- Lid over the battery bay of a patrol robot, on a slope of 19 degrees; it also carries the emergency stop.
- Datum: the stop button's axis in the plane of the lid, y up the slope.
- The opening in the body has six corners: x = ±171 at y = -51, ±238 at y = -8, ±204 at y = 235.
- A ledge 14 mm wide runs round inside it and supports the lid from below. The lid should lie flush with the 2 mm skin around it.
- Stop button: 22 mm type to IEC 60947-5-1.
- Two hold-down angles underneath take M3 studs at x = ±155, y = -2 and 22. An M4 screw, reached in the wheel arch, holds each angle to the body. No screw may show from above.
- People slap the button, up to 150 N, and lift the lid off at each battery change.
- Indoor use, 100 a year.

Since a ledge carries the whole rim, the lid needs no flanges of its own. It is a flat plate of 2 mm 5052, laser cut, powder coated, and flush with the skin by its thickness alone.

The outline is the opening less 0.5 mm all round. That lets it lift out after coating and hides small errors of the welded body. The corners are rounded to 1 mm.

The button sits in a 22.3 mm hole. It is only 37 mm from the inner edge of the lower ledge, so a slap is carried close by and does not drum in the middle of a 285 mm plate.

Four 3 mm holes take studs for the hold-down angles. The studs are pressed in flush and painted over, so nothing shows from above. A hirer still has two screws to undo, and not to lose, at each battery change: those of the angles, in the wheel arches.

The part in CadQuery (millimetres):

```python
"""Hood."""

import cadquery as cq

SKIN = 2
DECK_Z = 343
DECK_X = 204
DECK_FRONT = -94
NOSE_Y = -364
NOSE_X = 171
NOSE_TOP = 249
WAIST_X, WAIST_Z, CORNER_Y = 242, 255, -321
CHIN_X = 169
STOP_Y, PANEL_THREAD = -316, 22
HOOD_GAP = 0.5
STAY = (24, 40, 93)
STAY_Y = 10
STAY_STUDS = 24
SIDES = (1, -1)


def flank(x0, z0, x1, z1):
    """Where a slanted face stands at a height."""
    return lambda z: x0 + (x1 - x0) * (z - z0) / (z1 - z0)


def mirrored(corners):
    return [(-x, y, z) for x, y, z in corners]


def both_sides(corners):
    return corners + mirrored(corners)[::-1]


shoulder_x = flank(WAIST_X, WAIST_Z, DECK_X, DECK_Z)
hood_y = flank(NOSE_Y, NOSE_TOP, DECK_FRONT, DECK_Z)
corner_y = flank(NOSE_Y, NOSE_X, CORNER_Y, WAIST_X)
HOOD_TIP_Z = flank(*(v for z in (NOSE_TOP, DECK_Z) for v in (z, hood_y(z) - corner_y(shoulder_x(z)))))(0)  # hood, shoulder and corner meet
DECK_FORE = (DECK_X, DECK_FRONT, DECK_Z)
BROW = (NOSE_X, NOSE_Y, NOSE_TOP)
HOOD_TIP = (shoulder_x(HOOD_TIP_Z), hood_y(HOOD_TIP_Z), HOOD_TIP_Z)
STOP_SEAT = cq.Plane(
    origin=(0, STOP_Y, flank(NOSE_TOP, NOSE_Y, DECK_Z, DECK_FRONT)(STOP_Y)),
    xDir=(1, 0, 0),
    normal=(0, NOSE_TOP - DECK_Z, DECK_FRONT - NOSE_Y),
)
STAY_HOLES = [(s * (CHIN_X + 10 - STAY[0]), STAY_Y + t * STAY_STUDS / 2) for s in SIDES for t in SIDES]


def hood_outline():
    """The hood's corners, laid flat in the frame of the stop's seat."""
    corners = [STOP_SEAT.toLocalCoords(cq.Vector(*corner)) for corner in both_sides([BROW, HOOD_TIP, DECK_FORE])]
    return [(corner.x, corner.y) for corner in corners]


def make_hood():
    return (
        cq.Workplane("XY")
        .polyline(hood_outline())
        .close()
        .offset2D(-HOOD_GAP, "intersection")
        .extrude(SKIN)
        .edges("|Z")
        .fillet(1)
        .faces(">Z")
        .workplane(origin=(0, 0, 0))
        .hole(PANEL_THREAD + 0.3)  # 22.3 panel hole of IEC 60947-5-1
        .pushPoints(STAY_HOLES)
        .hole(3)
    )


result = make_hood()
```
